A welding robot stands on a hollow steel column. This part finishes the column's upper end and carries the machined plate on which the robot is bolted.

- The column is 436 mm square outside at its top, with 8 mm walls.
- The machined plate is 22 mm thick and lies on a thin cured resin bed. It has eight holes for M12 screws. From the column's axis they lie at (±180, ±180), (±180, 0) and (0, ±180) mm.
- The screw heads seat 13 mm below the plate's top.
- In a runaway the robot twists the plate with 4.2 kN m about the vertical.
- The plate must come off again without access from inside the column.
- Indoor welding shop; 500 a year.

The screws must hold from above, so the frame itself carries their threads. I cut it from 15 mm S235 by laser, then drill and tap it. S235 welds readily to the column. The 15 mm gives each M12 a thread 1.25 diameters long.

The runaway asks 4,200 / (4 × 0.255 + 4 × 0.18) = 2.4 kN of friction from each screw. An M12 tightened to 40 kN holds 40 × 0.15 = 6 kN.

The outside is 436 mm square, flush with the column. The middle carries nothing, so a 320 mm square opening with 20 mm corners takes out 12 kg. It leaves a band 58 mm wide, with at least 14 mm of metal between each thread and the opening. The resin bed takes up welding distortion, so the upper face needs no milling.

The part in CadQuery (millimetres):

```python
"""Top frame."""

import cadquery as cq

COLUMN_TOP = 436
THICK = 15
OPENING = 320
SCREWS = 360
SCREW_D = 12

opening = (
    cq.Workplane("XY")
    .rect(OPENING, OPENING)
    .extrude(THICK)
    .edges("|Z")
    .fillet(20)
)

# plate screws: one at each corner and one in the middle of each side
result = (
    cq.Workplane("XY")
    .rect(COLUMN_TOP, COLUMN_TOP)
    .extrude(THICK)
    .edges("|Z")
    .fillet(2)
    .cut(opening)
    .faces(">Z")
    .workplane(origin=(0, 0, THICK))
    .rect(SCREWS, SCREWS, forConstruction=True)
    .vertices()
    .hole(SCREW_D)
    .faces(">Z")
    .workplane(origin=(0, 0, THICK))
    .polarArray(SCREWS / 2, 0, 360, 4)
    .hole(SCREW_D)
)
```
